If a robot's turning axis runs away, a steel pin under the turning part hits this post in the fixed base. The post must take the energy once and is then replaced.

Datum: the mouth of its socket, upward positive.

- Socket: 50 mm bore, 90 mm deep, in cast iron.
- The pin is 40 mm thick, hangs from 152 mm down to 90 mm, and comes from either side.
- A rubber-like sleeve, 49 mm inside, 76 mm outside and 55 mm long, sits at the top of the post, level with the pin.
- The turning part passes at 152 mm; stay below it.
- Energy to absorb: 7.8 kJ.
- The force on the pin may not exceed 105 kN.
- 150 a year, plus spares.

To absorb 7.8 kJ at a limited force, the post has to yield over a long way. A soft, tough steel does that; a hardened one would snap or pass the blow on. S355 at about 430 MPa in full plastic bending gives a 50 mm bar 50³ / 6 × 430 = 9 kN m. The energy then needs 7.8 / 9 = 0.87 rad, or 50° of bend.

The pin's tip is 90 mm above the socket. As the post leans, the tip's edge bears square to the post's flank, 25 mm off its axis, just under the sleeve. The lever then shrinks to √(90² − 25²) = 86.5 mm at the least, and the force peaks at 9 / 0.0865 = 104 kN, only 1% inside the limit. A 60 mm bar would reach about 180 kN and break the limit. So would a 50 mm bar only 2% stronger than 430 MPa, and S355 is often stronger than that. One post from each batch of bar must therefore be bent by 50° in a press first, and the batch is used only if that takes no more than 105 × 0.0865 = 9.08 kN m.

The post is turned to one diameter over its 235 mm, with no groove or step where it bends, since a notch would start a crack. It is 0.04 mm over the bore, for a press fit, and has 1 mm chamfers at both ends. It ends 7 mm below the turning part.

CAD program (CadQuery, mm):

```python
"""Stop post, upright. Its foot is at z = 0, on the socket's floor, so the socket's mouth is at z = 90."""

import cadquery as cq

LEAD_IN = 1
TIGHT = 0.02  # a side, over the socket's bore
PANEL_TOP = 143  # the socket's mouth, from the underside of the base
STOP_POST_D = 50
STOP_POST_SOCKET = 90
STOP_POST_TOP = 288  # from the underside of the base too

STOP_POST_L = STOP_POST_TOP - PANEL_TOP + STOP_POST_SOCKET

result = (
    cq.Workplane("XY")
    .circle(STOP_POST_D / 2 + TIGHT)
    .extrude(STOP_POST_L)
    .faces("<Z or >Z")
    .edges()
    .chamfer(LEAD_IN)
)
```
